**Purpose:** carries the control electronics, about 3 kg, behind the front cover of a driverless vehicle.

**Datum:** middle of the plate's front; x to the right, y up, in mm.
- Frame posts: M6 threads at x ±345, y ±150; the welded frame may be out by half a millimetre.
- Computer, 35 W: M4 at 192 × 90, centred on (190, 70).
- Equipment rail: three M4, 155 apart, the middle one at (−150, 70).
- Circuit board, centred on (100, −85): six standoffs pressed into 4.2 holes, four at 160 × 90 and two at 0, −18 and 0, +32 from its centre.

**Room:** frame rail at y 190, deck at y −231, side panels at x ±378. The posts carry lugs for these panels, which begin at x ±360, between y 146 and 158. Cables must pass below.

The back is out of reach once the plate is in. One vehicle needs one; 150 are built a year.

Everything here mounts flat, so a flat sheet is enough: 716 × 360 mm, laser cut from 3 mm aluminium 5052, with no folds. It weighs 2.1 kg where steel would weigh 6, and it spreads the computer's heat.

The width reaches 13 mm past the screws in both posts and stops 2 mm short of the panel lugs. The height leaves 10 mm under the frame rail and 51 above the deck for cables.

Since nobody can hold a nut behind it, the seven M4 fixings use clinch nuts, pressed into 5.4 mm holes before assembly. The board's six standoffs are pressed in too, which lets the whole plate be wired on the bench.

The four fixing holes are 7.5 mm for M6. They leave 0.75 mm on every side, more than the welded posts are out. The sheet has no stiffening flange, so it springs a little when a plug is pushed straight at it.

The part in CadQuery (millimetres):

```python
"""Signal plate."""

import cadquery as cq


def four(x, y):
    return [(i * x, j * y) for j in (-1, 1) for i in (-1, 1)]


def around(centres, spots):
    return [(a + x, b + y) for a, b in centres for x, y in spots]


LOOSE = {3: 3.8, 4: 5.5, 5: 6.5, 6: 7.5, 8: 10}  # where a weldment or a rolled corner sets the place
CLINCH = {4: (5.4, 7.9, 2), 6: (8.7, 11, 4)}  # shank, body, height
BRACKET_T = 3
POST_Y = 345
PLATE = (716, 360)
PLATE_SCREWS = four(POST_Y, 150)
COMPUTER_AT, COMPUTER_SCREWS = (190, 70), four(96, 45)
DIN_AT = (-150, 70)
DIN_SCREWS = [(-155, 0), (0, 0), (155, 0)]
IO_AT = (100, -85)
IO_SCREWS = [*four(80, 45), (0, -18), (0, 32)]

SIGNAL_SCREWS = [*around([COMPUTER_AT], COMPUTER_SCREWS), *around([DIN_AT], DIN_SCREWS)]


def electrical_plate(screws):
    return (
        cq.Workplane("XY")
        .rect(*PLATE)
        .extrude(-BRACKET_T)
        .edges("|Z")
        .fillet(6)
        .pushPoints(PLATE_SCREWS)
        .hole(LOOSE[6])
        .pushPoints(screws)
        .hole(CLINCH[4][0])
    )


plate = electrical_plate(SIGNAL_SCREWS).pushPoints(around([IO_AT], IO_SCREWS)).hole(4.2)

result = plate
```
